A taped copper winding must not rattle against the plastic housing of a current transformer. This part fills the gap between them, which is 1.0 mm at the crown of the ring. There the ring's face is flat for 2.6 mm and falls away on both sides with a radius of 5.9. The housing's floor is flat, 12 mm wide and more than 40 long beside the ring's straight limb. The winding may reach 127 °C. Four sit in each product, 80,000 a year, and each has to stay where it is put while the housing is closed.

The gap varies with the build of tape and wire, so the filler must be soft and springy: closed-cell silicone foam, which also stands the winding's heat. Adhesive on both faces holds it during assembly.

The stock is 1.5 mm thick. The crown squeezes it by a third, to 1.0 mm, enough to keep pressing if the ring comes out a little thin. Because the ring's face is rounded, the foam touches it over about 7 mm of its width.

The pad is 10 x 30 mm, which fits the 12 mm floor with room for hand placing. Its corners are rounded to 1 mm. A plain flat shape like this needs only a steel-rule die.

The part in build123d (millimetres):

```python
"""Pad."""

from build123d import *

PAD, PAD_CORNER = (10, 30, 1.5), 1  # squeezed by a third

with BuildPart() as p:
    with BuildSketch():
        RectangleRounded(PAD[0], PAD[1], PAD_CORNER)
    extrude(amount=PAD[2])

result = p.part
```
